This is the front half of a hospital robot's skin; 200 a year. Heights are from the floor, radii from the robot's axis.

Below, it meets a base ring of 267 mm radius that ends at 182.4. Above, a deck cover's edge hangs at 1069.5, at 215 mm radius. The rear half meets it on the plane through the axis. Inside, frame plates of 208 mm radius lie at 356 to 362 and 1006 to 1012, and the deck that carries the lidar at 242 to 246. The shell has no screw holes of its own: blocks bonded inside it are screwed to both plates and to the lidar's deck.

Two lamp doors, 60° to each side of the front, are 148 mm wide and 608 high from 380, flush with the column. They turn about upright axes at 188 mm radius, and their corners sweep 75.3 mm from those axes. A lidar, reaching 237 mm ahead of the axis, looks out between 246 and 274. A separate front cover, 240 mm wide with 85 mm lower corners, starts at 479. It ends at 970 in the middle and 1045 at its sides, where a shoulder of the deck cover comes down to meet it.

Expect trolley knocks, wiping, peroxide fog and stray UV.

At 885 mm tall and 200 a year, this is a thermoforming job: one mould, 5 mm ABS sheet, then routing. Plain ABS does not meet the stray UV, which yellows it and makes its surface brittle: so the sheet has a co-extruded ASA cap, and is formed with the cap outward. Ribs and blocks then bond to the bare ABS inside. ASA is made for sunlight, and the lamps' UV-C is harsher: try a capped sample under them before the sheet is ordered. Half a cylinder has π/2 times the area of its flat width, so 5 mm thins to about 3.2 on average, and to less where the sheet is drawn last. The model shows an even 3.3.

The shell narrows from 267 mm at the foot to a 215 mm column above 335. The column's inner face, at 211.7, clears the frame plates by 3.7 mm. Seams to the ring and the rear half are 0.6 mm.

The door openings are 155 mm wide, so a turning corner passes with nearly 3 mm to spare. The front cover's opening follows its sides and lower corners with 0.6 mm of gap, and widens above 1056 for the deck cover's shoulder.

Between each door and the front cover only a strip 14 to 18 mm wide and about 430 high is left. Alone it is too limp for trolley knocks: held at both ends, it gives nearly 4 mm at its middle under 1 N. So ABS ribs 8 mm wide and 16 deep are bonded upright inside the shell, from 366 to 1002, at 35.5° and 89.5° to each side of the front. Bond those at 35.5° before the shell is fitted. Those at 89.5° would foul the lamp doors on the way in: bond them from behind once the shell is in place, before the rear half goes on. With its rib the strip gives about 0.03 mm under 1 N.

The lidar needs a 28 mm slot, routed in three overlapping cuts. Just above it the narrowing skin would end only 240 mm ahead of the axis, 3 mm past the lidar. So a blister bulges out to 263 there, shelters the lidar from knocks, and runs back into the column at about 325.

The slot reaches almost to the rear half. At each end it leaves a web only about 10 mm wide, too weak to hold the apron below the slot against a knock. So a block 30 mm wide and 14 high is bonded inside the apron at 56° to each side of the front, under the lidar's deck, and screwed to it. Until then, lift the shell with the apron supported.

The ribs and blocks are parts of their own: the mould can't form them, and two of the ribs go in only after the shell. So the model, in build123d, is the shell as it is formed and routed:

```python
"""Front shell, as formed and routed; the ribs and blocks bonded inside it are parts of their own."""

import math
from functools import cache
from build123d import *

SHELL_WALL = 3.3
SEAM = 0.6
BASE_R, COLUMN_R = 267, 215
SHELL_FOOT = 183
SHELL_TOP = 1068.5
FLARE = [  # height, radius, forward shift of the centre
    (200, BASE_R, 0), (215, 265.5, 1), (230, 260, 3), (245, 251, 6), (260, 241.5, 8),
    (275, 232, 8), (290, 224, 5), (305, 218.5, 2), (320, 215.8, 0.5), (335, COLUMN_R, 0)]
SLOT_Z, SLOT_H, SLOT_REACH, SLOT_RAKE = 246, 28, 96, 22  # the lidar slot's top ends this far past the middle of each front door, and its sill by the rake further
BROW_X, BROW = -160, [(84, 244, 0), (103, 264, 6), (103, 277, 6), (44, 336, 0)]  # the blister over the lidar: its axis; radius, height, blend
NOSE_HALF = 120
NOSE_Z = 479
NOSE_CORNER = 85
DOORS = (60, 180, 300)
DOOR_W = 148
DOOR_Z = 380
DOOR_H = 608
DOOR_GAP = 3.5
ON = (Align.CENTER, Align.CENTER, Align.MIN)
UNDER = (Align.CENTER, Align.CENTER, Align.MAX)


def facing(azimuth):
    """+x points outward at this azimuth."""
    return Rot(0, 0, 180 + azimuth)


def looking(point, way, x=None):
    """+z points this way."""
    return Location(Plane(origin=point, x_dir=x, z_dir=way))


def outward(x, y, z):
    """+z points along +x, and +y up."""
    return looking((x, y, z), (1, 0, 0), (0, 1, 0))


def blended(points):
    """A polygon through (x, y, radius) corners."""
    with BuildSketch() as outline:
        Polygon(*[p[:2] for p in points], align=None)
        for x, y, *radius in points:
            if any(radius):
                fillet(outline.vertices().sort_by_distance((x, y, 0))[0], radius[0])
    return outline.sketch if outline.faces()[0].normal_at().Z > 0 else Sketch([-outline.faces()[0]])


def parallel(points, by):
    """The line that runs this far to the left of a line of corners, each with the sense of its turn."""
    ways = [(Vector(*b[:2]) - Vector(*a[:2])).normalized() for a, b in zip(points, points[1:])]
    out = []
    for point, a, b in zip(points, [ways[0], *ways], [*ways, ways[-1]]):
        spot = Vector(*point[:2]) + Vector(-a.Y - b.Y, a.X + b.X) * (by / (1 + a.dot(b)))
        out.append((spot.X, spot.Y, round(math.copysign(1, a.cross(b).Z)) * (abs(a.cross(b).Z) > 1e-6)))
    return out


def spun(points):
    """A turned solid from (radius, height, blend) corners."""
    with BuildPart() as solid:
        revolve(Plane.XZ * blended(points), Axis.Z)
    return solid.part


def upright(azimuth):
    """A sketch plane through the axis that looks outward at this azimuth, y up."""
    return Plane(facing(azimuth) * outward(0, 0, 0))


def rounded(width, low, high, radius, x=0):
    with BuildSketch() as window:
        with Locations((x, (low + high) / 2)):
            RectangleRounded(width, high - low, radius)
    return window.sketch


def hull_rings(inset=0.0):
    """Height, radius and forward shift from the foot of the shells to their top, this far under the skin."""
    slopes = [0, *((b[1] - a[1]) / (b[0] - a[0]) for a, b in zip(FLARE, FLARE[2:])), 0]
    flare = [(z, radius - inset * math.hypot(1, slope), shift) for (z, radius, shift), slope in zip(FLARE, slopes)]
    return [(SHELL_FOOT, BASE_R - inset, 0), *flare, (SHELL_TOP, COLUMN_R - inset, 0)]


@cache
def hull(inset=0.0, past=0):
    """The body from the skirt to the deck, or the room inside a wall of this thickness."""
    with BuildPart() as body:
        for z, radius, shift in hull_rings(inset)[1:-1]:
            with BuildSketch(Plane.XY.offset(z).rotated((0, 0, 90))):
                with Locations((0, shift)):
                    Circle(radius)
        loft()
        with Locations((0, 0, FLARE[0][0])):
            Cylinder(BASE_R - inset, FLARE[0][0] - SHELL_FOOT + past, rotation=(0, 0, 90), align=UNDER)
        with Locations((0, 0, FLARE[-1][0])):
            Cylinder(COLUMN_R - inset, SHELL_TOP - FLARE[-1][0] + past, rotation=(0, 0, 90), align=ON)
    return body.part


def brow(inset=0.0):
    """The blister over the lidar, or the room inside it."""
    line = [(x, z, blend and blend - inset) for (x, z, _), (*_, blend) in zip(parallel(BROW, inset), BROW)]
    return Pos(BROW_X, 0) * spun([(0, line[0][1]), *line, (0, line[-1][1])])


def door_window():
    return rounded(DOOR_W + 2 * DOOR_GAP, DOOR_Z - DOOR_GAP - 1, DOOR_Z + DOOR_H + DOOR_GAP + 1, 4)


def slot_end(side):
    """One of the two outer cuts of the lidar slot, with its raked end."""
    top, start = SLOT_Z + SLOT_H, -SLOT_REACH - 39
    return blended([(side * x, z, 4) for x, z in ((start, SLOT_Z), (SLOT_REACH + SLOT_RAKE, SLOT_Z), (SLOT_REACH, top), (start, top))])


def slot_windows():
    """The lidar slot, as three overlapping cuts."""
    return {0: rounded(2 * (SLOT_REACH + 29), SLOT_Z, SLOT_Z + SLOT_H, 4), DOORS[0]: slot_end(1), DOORS[2]: slot_end(-1)}


def nose_window():
    half = [(NOSE_HALF + SEAM, NOSE_Z - SEAM, NOSE_CORNER + SEAM), (NOSE_HALF + SEAM, 1056), (126, 1064, 12), (144, SHELL_TOP + 1), (144, SHELL_TOP + 12)]
    return blended(half + [(-x, *rest) for x, *rest in half[::-1]])


@cache
def make_front_shell():
    with BuildPart() as shell:
        add(hull())
        add(brow())
        add(hull(SHELL_WALL, 1), mode=Mode.SUBTRACT)
        add(brow(SHELL_WALL), mode=Mode.SUBTRACT)
        split(bisect_by=Plane.YZ.offset(-SEAM / 2), keep=Keep.BOTTOM)
        extrude(upright(0) * nose_window(), 300, mode=Mode.SUBTRACT)
        for azimuth in (DOORS[0], DOORS[2]):
            extrude(upright(azimuth) * door_window(), 300, mode=Mode.SUBTRACT)
        for azimuth, window in slot_windows().items():
            extrude(upright(azimuth) * window, 300, mode=Mode.SUBTRACT)
    return shell.part


result = make_front_shell()
```
